Each main beam of a rail cart carries on past the wheel housing to the end of the deck. Design the upright plate that forms one side of that overhang. Lengths run from the axle, heights from the rail top.

- Inner end: butts at 225 against the housing's side, a 20 mm plate that stands from 50 to 458 high.
- Outer end: meets the end plate at 780, whose lower edge is at 245.
- Top: a flange with its underside at 458.
- Between this plate and its twin, a bottom flange lies from 260 to 280 high.
- Load: 10.5 kN down at the deck's end, 800 from the axle.
- A stop button's cable passes at 520, 400 high, in a push-in bush for a 25 hole.
- Nothing may come lower than 40.
- 480 a year, indoors.

The bending moment grows toward the wheel, so the plate does too. It is 213 deep at the end plate and 243 near the housing. There it flares at 45° to 283, with a radius of 40 in the corner, so that the lower edge meets the housing without a sharp notch.

At the joint the moment is 10.5 kN x 575 = 6.0 kN m. The section modulus is 20 x 283² / 6 = 267 cm³, which makes 23 MPa without counting the flanges. A thinner plate would carry that. I keep 20 mm so that it butts flush with the housing's side.

The lower edge runs 15 or more below the bottom flange, which leaves a corner for its fillet weld. The plate is laser-cut from S235 with the 25 cable hole in the same cut.

The model, in CadQuery:

```python
"""End web. X runs from the cart's middle, with the axle at 950; Y runs up from the bottom of the wheel flanges, with the rail top at 20."""

import cadquery as cq

WHEELBASE = 1900
FLANGE_H = 20
RAIL = FLANGE_H  # off its track the cart stands on its flanges
AXLE_Y = WHEELBASE / 2
DECK_L = 3500
DECK_T = 12
TOP = RAIL + 500
UNDER = TOP - DECK_T
END_T, END_Z = 20, TOP - 255
END_Y = DECK_L / 2 - END_T
PLATE_T = 20
TOP_FLANGE_T = 30
WEB_TOP = UNDER - TOP_FLANGE_T
HOUSING_L = 450
HOUSING_FAR = AXLE_Y + HOUSING_L / 2
FLARE_Z, FLARE = RAIL + 175, 40
CABLE_HOLE_Y, CABLE_HOLE_Z, CABLE_HOLE_D = 1470, 420, 25


result = (
    cq.Workplane("XY")
    .polyline([
        (HOUSING_FAR, FLARE_Z),
        (HOUSING_FAR + FLARE, FLARE_Z + FLARE),
        (END_Y, END_Z),
        (END_Y, WEB_TOP),
        (HOUSING_FAR, WEB_TOP),
    ])
    .close()
    .extrude(PLATE_T)
    .edges(cq.selectors.NearestToPointSelector((HOUSING_FAR + FLARE, FLARE_Z + FLARE, PLATE_T / 2)))
    .fillet(40)
    .faces(">Z")
    .workplane(origin=(CABLE_HOLE_Y, CABLE_HOLE_Z, PLATE_T))
    .hole(CABLE_HOLE_D)
)
```
